This part closes the well in the middle of a panel lifter's frame, 300 x 330 mm between welded tubes, and passes the frame's weight to a central bearing housing. The housing's 144 mm flange pushes up from below with 8.6 kN, and its 99.9 mm spigot passes through. A steel disc, 210 mm across and 15 mm thick, lies on top. Eight M8 screws on a 122 mm circle, the first 22.5 degrees from the 300 mm direction, clamp all three together. Two 8 mm dowels at 45 and 225 degrees on the same circle set the position. Weld beads fill the well's corners, and washing water collects there. 200 are needed yearly.

Flange and disc stiffen the middle, so it is mainly the ring between the flange and the frame tubes that bends. Spread round the flange's edge, 8.6 kN is 19 N per millimetre. Over the longer gap of 93 mm, held at both sides, that is 0.88 kN·mm per millimetre of width, or about 150 MPa in 6 mm plate. S355 suits it, as it is welded to the tubes all round.

The plate fills the well, with its corners cut back 14 mm. That clears the weld beads and lets water drain. The central hole is 100.4 mm, loose on the spigot, because the dowels do the locating. The screw holes are 9 mm for the same reason.

Everything is laser-cut except the two dowel holes. Welding shrinks the frame, so these are drilled afterwards in a jig, where they hold the bearing's true position.

The model, in FreeCAD:

```python
"""Deck."""

import math

import FreeCAD as App
import Part
from FreeCAD import Vector


def sin(angle):
    return math.sin(math.radians(angle))


def cos(angle):
    return math.cos(math.radians(angle))


WELL_X, WELL_Y = 150, 165  # half sizes of the well
DECK_T = 6
DECK_CORNER = 14
HOUSING_D = 100
BOLT_R = 61
BOLTS = 8
DOWEL_D = 8
BOLT_SPOTS = [(BOLT_R * cos(a), BOLT_R * sin(a)) for a in ((k + 0.5) * 360 / BOLTS for k in range(BOLTS))]
DOWEL_SPOTS = [(BOLT_R * cos(a), BOLT_R * sin(a)) for a in (45, 225)]

# clears the corner welds and drains the well
plan = [
    Vector(WELL_X, -WELL_Y + DECK_CORNER, 0),
    Vector(WELL_X, WELL_Y - DECK_CORNER, 0),
    Vector(WELL_X - DECK_CORNER, WELL_Y, 0),
    Vector(-WELL_X + DECK_CORNER, WELL_Y, 0),
    Vector(-WELL_X, WELL_Y - DECK_CORNER, 0),
    Vector(-WELL_X, -WELL_Y + DECK_CORNER, 0),
    Vector(-WELL_X + DECK_CORNER, -WELL_Y, 0),
    Vector(WELL_X - DECK_CORNER, -WELL_Y, 0),
]
deck = Part.Face(Part.makePolygon(plan + plan[:1])).extrude(Vector(0, 0, DECK_T))

holes = [Part.makeCylinder(HOUSING_D / 2 + 0.2, DECK_T)]
holes += [Part.makeCylinder(9 / 2, DECK_T, Vector(x, y, 0)) for x, y in BOLT_SPOTS]
holes += [Part.makeCylinder(DOWEL_D / 2, DECK_T, Vector(x, y, 0)) for x, y in DOWEL_SPOTS]

result = deck.cut(holes)
Part.show(result)
```
